Each folding arm of a small quadcopter is split level; this is the lower half, which also serves as a landing leg. Datum: pivot axis and split plane, x along the arm, in mm.

- One design for all four corners: 800,000 a year.
- Pivot post 4.4 diameter; gap between the ears z ±2.4. Stops meet a root face at x 1.8, from 3.2 to 4.2 off centre.
- Rotor axis x 25. Motor 7 diameter, 16 long, lower end z −9.2, leads leaving from that end.
- Two 0.5 leads run from there to the hub and may leave on either side.
- A detent plunger, 1.8 wide and 2.3 high, slides along x up to x 6. Its 2.4 diameter spring bears at x 11.6.
- The upper half is held by a 1.4 x 4 screw at x 13.2, head seat z 2.8.
- A soft foot plugs into a 3 diameter hole, 2.2 deep, at z −22.
- Guards clip round the motor within 7 of its axis, z 0 to −3.
- Load: 10 N at the pod or at the foot's tip, z −28.

The brief puts a beam, a motor seat and a leg in one piece, and all of them can be drawn along z, so it is one ABS moulding with walls of about 1 mm.

The beam is a channel that tapers from 8.4 to 5.8 mm wide. With 10 N along the arm at the foot, 28 mm down, the closed box sees about 16 MPa at its neck, and ABS yields at about 40. Teeth on the plunger's guide and the screw's boss key the upper half only as far as x 13, and beyond them it fits loosely round the can; two channels free to slide there would share the bending at about 64 MPa. So the seam is solvent-cemented from the screw outward and round the pod as the halves close over the motor, and the pod's rim, about 24 mm², passes the 84 N of shear at some 3.5 MPa. The upper half is ABS too, the cement is thick enough not to run into the motor, and a clamp holds the pod shut while it sets. The motor can then no longer be changed by itself, only with its arm. A window beside the hub opens to both sides, which lets one arm fit every corner.

Six crush ribs, 0.09 mm tight on diameter, grip the can above a ledge. The can fills its bore, so the leads climb in a duct outside it. Below, the leg cones from 8.9 to 7.4 mm and has three slots. The screw's boss has a flat side that seats the spring. Three lugs round the pod take the guards.

The part in CadQuery (millimetres):

```python
"""Arm bottom."""

import math
import cadquery as cq

WALL = 1
DRAFT = 1
ARM_LENGTH = 25
ARM_HALF = 2.25
ARM_ROOT, ARM_NECK = (1.8, 4.2), (21.5, 2.9)  # along the arm, half width
HUB_R, HUB_PLAY = 3.5, 0.1
POST_D = 4.4
ARM_SCREW_AT, ARM_SCREW_Z = 13.2, 2.8
WIRE_WINDOW_END = 2.9
TOOTH = (3.9, 5.1, 1)  # from, to, height: it keys an arm's halves at the root; from the screw outward, solvent cement joins them
PLUNGER_WIDTH = 1.8
PLUNGER_PLAY = 0.06
PLUNGER_GUIDE_END = 6
GUIDE_WALL = 1.1
PLUNGER_COLLAR = (0.9, 2.6)
SPRING_D = 2.4
SPRING_FREE = 4.6
SPRING_FITTED = 4.1
SPRING_AT = PLUNGER_GUIDE_END + PLUNGER_COLLAR[0] + SPRING_FREE - SPRING_FITTED + 0.1  # off the post, the spring lies in the arm unloaded
SPRING_SEAT = SPRING_AT + SPRING_FITTED
MOTOR_D = 7
MOTOR_LENGTH = 16
MOTOR_Z = 6.8  # front face
MOTOR_SEAT_Z = MOTOR_Z - MOTOR_LENGTH
MOTOR_RIBS, MOTOR_RIB_SIZE, MOTOR_GRIP = 6, (0.8, 2.8), 0.09  # crush ribs of the seat, and their interference
POD_R, LEG_R, LEG_Z = 4.6, 3.7, -22
LEG_FLOOR = 2.2  # the socket of the foot
LEG_SLOTS, LEG_SLOT_Z, LEG_SLOT_WIDTH = 3, -8, 1.6
DUCT_WIDTH, DUCT_OUT, DUCT_Z, DUCT_FLARE = 3.4, 5.7, -12.4, 1.1
DUCT_WALL = 1.3  # it closes the pod's ring across the leads' groove
LUG_HEIGHT = 3
SIDE_LUG = [(-0.4, 4, 0), (2.6, 3.4, 0), (2.2, 6.4, 0.9), (-0.4, 6.4, 0.3)]
TIP_LUG = [(4, -1.2, 0), (5.8, -1.2, 0), (5.8, 1.2, 0), (4, 1.2, 0)]
FOOT_STEM_D = 3
SCREW_LENGTH = 4
PILOT_D = 1.1
BOSS_D = 3


def plan(corners, z, inset=0):
    """A level outline through corners (x, y, radius), drawn in by inset."""
    points = [cq.Vector(x, y, z) for x, y, _ in corners]
    turn = math.copysign(1, sum(a.cross(b).z for a, b in zip(points, points[1:] + points[:1])))
    runs = []
    for k, (_, _, radius) in enumerate(corners):
        before = (points[k] - points[k - 1]).normalized()
        after = (points[(k + 1) % len(points)] - points[k]).normalized()
        corner = points[k] + cq.Vector(0, 0, turn).cross(before + after) * (inset / (1 + before.dot(after)))
        if radius:
            radius = max(radius - inset, 0.2)
            half = before.getAngle(after) / 2
            reach, bulge = radius * math.tan(half), radius / math.cos(half) - radius
            runs.append([corner - before * reach, corner + (after - before).normalized() * bulge, corner + after * reach])
        else:
            runs.append([corner])
    edges = []
    for run, following in zip(runs, runs[1:] + runs[:1]):
        if len(run) == 3:
            edges.append(cq.Edge.makeThreePointArc(*run))
        edges.append(cq.Edge.makeLine(run[-1], following[0]))
    return cq.Wire.assembleEdges(edges)


def loft(sections):
    return cq.Workplane(obj=cq.Solid.makeLoft(sections, True))


def oblong(x0, x1, half):
    return [(x0, -half, 0), (x1, -half, 0), (x1, half, 0), (x0, half, 0)]


def lean(height, angle=DRAFT):
    return abs(height) * math.tan(math.radians(angle))


def drafted(corners, z0, z1, angle=DRAFT):
    """Two sections for a loft that narrows from z0 to z1."""
    return [plan(corners, z0), plan(corners, z1, lean(z1 - z0, angle))]


def upright(x0, x1, half, z0, z1):
    """A block from x0 to x1 and z0 to z1, half wide to either side."""
    return cq.Workplane(origin=(x0, -half, min(z0, z1))).box(x1 - x0, 2 * half, abs(z1 - z0), centered=False)


def lathe(points, x=0):
    """A half section (radius, z) turned about the upright axis through x."""
    return cq.Workplane("XZ", origin=(x, 0, 0)).polyline(points).close().revolve(360, (0, 0, 0), (0, 1, 0))


def round_pod(solid, heading):
    """A solid drawn about the origin, turned to its heading on the pod's axis."""
    return solid.rotate((0, 0, 0), (0, 0, 1), heading).translate((ARM_LENGTH, 0, 0))


ARM_CHANNEL = [(ARM_ROOT[0] + WALL, WALL - ARM_ROOT[1] + 0.1), (ARM_NECK[0] + 1, WALL - ARM_NECK[1] + 0.1)]
ARM_CHANNEL += [(u, -v) for u, v in reversed(ARM_CHANNEL)]
DUCT_GROOVE = oblong(ARM_LENGTH - DUCT_OUT + DUCT_WALL, ARM_LENGTH - 2, DUCT_WIDTH / 2 - WALL + 0.1)


def arm_half():
    """Beam and hub of the lower half: a channel for the motor's leads and the detent."""
    root = [(ARM_ROOT[0] - 1, -ARM_ROOT[1] - 0.07), (ARM_NECK[0] + 1, -ARM_NECK[1] + 0.07)]
    root += [(u, -v) for u, v in reversed(root)]
    floor = WALL - ARM_HALF
    half = cq.Workplane("XY").polyline(root).close().extrude(-ARM_HALF).edges("<Z").chamfer(0.4)
    half = half.cut(upright(-1, ARM_ROOT[0], 5, -3, 3))
    half = half.cut(cq.Workplane("XY").polyline(ARM_CHANNEL).close().extrude(floor))
    # the leads leave beside the hub, on either side
    half = half.cut(upright(0, WIRE_WINDOW_END, 5, 0, floor))
    bore, guide = POST_D / 2 + HUB_PLAY, PLUNGER_WIDTH / 2 + PLUNGER_PLAY
    half = half.union(upright(HUB_R - 0.8, PLUNGER_GUIDE_END, guide + GUIDE_WALL, 0, floor))
    half = half.cut(cq.Workplane("XY").circle(bore + 0.4).extrude(ARM_HALF, both=True))
    hub = [(bore, 0), (HUB_R, 0), (HUB_R, -ARM_HALF), (bore + 0.2, -ARM_HALF), (bore, 0.3 - ARM_HALF)]
    half = half.union(lathe(hub))
    # A tooth on each wall of the lower guide sits in a gap of the upper one
    x0, x1, height = TOOTH
    half = half.union(loft([plan(oblong(x0 + lean(z, 5), x1 - lean(z, 5), guide + GUIDE_WALL), z) for z in (0, height)]))
    return half.cut(upright(0, PLUNGER_GUIDE_END, guide, floor, -floor))


bore, floor = MOTOR_D / 2 + 0.03, LEG_Z + LEG_FLOOR
leg = [(0, 0), (POD_R, 0), (POD_R - 0.14, MOTOR_SEAT_Z), (LEG_R, LEG_Z), (0, LEG_Z)]
stem = FOOT_STEM_D / 2
hollow = [(0, 0), (bore + 0.1, 0), (bore, MOTOR_SEAT_Z), (bore - 0.35, MOTOR_SEAT_Z)]
hollow += [(LEG_R - WALL, floor), (stem, floor), (stem, LEG_Z + 0.3), (stem + 0.3, LEG_Z), (0, LEG_Z)]
duct = [(ARM_LENGTH - DUCT_OUT, DUCT_WIDTH / 2, 0.6), (ARM_LENGTH - 3.3, DUCT_WIDTH / 2 + DUCT_FLARE, 0), (ARM_LENGTH - 2, DUCT_WIDTH / 2, 0)]
duct += [(u, -v, r) for u, v, r in reversed(duct)]

arm = arm_half().union(lathe(leg, ARM_LENGTH))
arm = arm.union(loft([*drafted(duct, WALL - ARM_HALF, DUCT_Z + 0.5, 0.6), plan(duct, DUCT_Z, 0.5)]))
for lug in (SIDE_LUG, [(u, -v, r) for u, v, r in SIDE_LUG], TIP_LUG):  # the guards clip on these
    arm = arm.union(loft(drafted(lug, 0, -LUG_HEIGHT)).translate((ARM_LENGTH, 0, 0)))
arm = arm.cut(lathe(hollow, ARM_LENGTH))
arm = arm.cut(loft(drafted(DUCT_GROOVE, 0, DUCT_Z + WALL, 0.6)))
arm = arm.cut(upright(ARM_LENGTH - POD_R - 0.5, ARM_LENGTH - 2, 0.9, 0, WALL - ARM_HALF))  # from the pod into the arm's channel

leg_slot = loft([
    plan(oblong(LEG_R - 1.2, 6, LEG_SLOT_WIDTH / 2 + 0.2), LEG_Z - 1),
    plan(oblong(MOTOR_D / 2 - 0.6, 6, LEG_SLOT_WIDTH / 2), LEG_SLOT_Z),
])
for k in range(LEG_SLOTS):
    arm = arm.cut(round_pod(leg_slot, k * 360 / LEG_SLOTS))

# Crush ribs round the motor, and the screw's boss, whose flat side seats the detent's spring
(width, height), crest = MOTOR_RIB_SIZE, (MOTOR_D - MOTOR_GRIP) / 2
levels = ((crest, 0), (crest, height), (bore + 0.08, height + 1))
rib = loft([plan(oblong(r, bore + 0.3, width / 2), MOTOR_SEAT_Z + z) for r, z in levels])
for k in range(MOTOR_RIBS):
    arm = arm.union(round_pod(rib, (k + 0.5) * 360 / MOTOR_RIBS))
boss = cq.Workplane(origin=(ARM_SCREW_AT, 0, WALL - ARM_HALF)).circle(BOSS_D / 2).extrude(ARM_SCREW_Z - WALL - (WALL - ARM_HALF))
arm = arm.union(boss)
arm = arm.union(upright(SPRING_SEAT, ARM_SCREW_AT, SPRING_D / 2, WALL - ARM_HALF, SPRING_D / 2))
pilot = cq.Workplane(origin=(ARM_SCREW_AT, 0, ARM_SCREW_Z - WALL)).circle(PILOT_D / 2).extrude(-(SCREW_LENGTH - WALL + 0.35))
arm = arm.cut(pilot)

result = arm
```
